A glass lifter has twin front wheels. This part carries the outer wheel clear of the inner one and comes off with it for doorways.

- Datum: the outer face of the inner ring flange, z = 0.
- Outer ring flange: 12 mm thick, from z = 173 to 185, bore 60.3 mm.
- Outer wheel's disc: 4 mm thick, from z = 185 to 189, bore 60.2 mm. The wheel must hang centred while its bolts are started.
- Load: up to 9 kN across the axis at z = 187, turning with the wheel, and 320 Nm of braking torque.
- Five M12 cap screws on a 112 mm circle stand around it and are reached with a long key, so stay within 90 mm diameter.
- Mud and rain.
- 200 a year.

The worst section is at the inner flange, where 9 kN on a 187 mm lever makes 1.68 kNm. Tube of 70 mm with an 8 mm wall has a section modulus of 21.7 cm³, so it sees 77 MPa. I keep that low because the load reverses with every turn and the tube is welded to both flanges. S355 is enough, and 70 mm leaves the keys their room.

The tube is faced to length and one end is turned down to 60 mm. The shoulder at 173 mm sets the outer flange. The turned end goes through the flange and stands 14 mm beyond it: 4 mm centres the wheel's disc and 10 mm more lets the wheel hang while the bolts go in. A 1 mm chamfer leads it on. The 54 mm bore is the tube's own.

CAD program (CadQuery, mm):

```python
"""Spacer tube."""

import cadquery as cq


DISC_T = 4
INNER_WHEEL_Y, OUTER_WHEEL_Y = 361, 562
WHEEL_PILOT = 60
SPACER_T = 12
SPACER_TUBE = (70, 8)
SPACER_PILOT = 14  # the tube's turned end goes through the flange and centres the outer wheel
SPACER_LONG = OUTER_WHEEL_Y - INNER_WHEEL_Y - DISC_T


def spacer_profile():
    r, bore, shoulder, end = SPACER_TUBE[0] / 2, SPACER_TUBE[0] / 2 - SPACER_TUBE[1], SPACER_LONG - 2 * SPACER_T, SPACER_LONG - SPACER_T + SPACER_PILOT
    return [(bore, 0), (r, 0), (r, shoulder), (WHEEL_PILOT / 2, shoulder), (WHEEL_PILOT / 2, end - 1), (WHEEL_PILOT / 2 - 1, end), (bore, end)]


profile = spacer_profile()

result = cq.Workplane("XZ").polyline(profile).close().revolve(360, (0, 0, 0), (0, 1, 0))
```
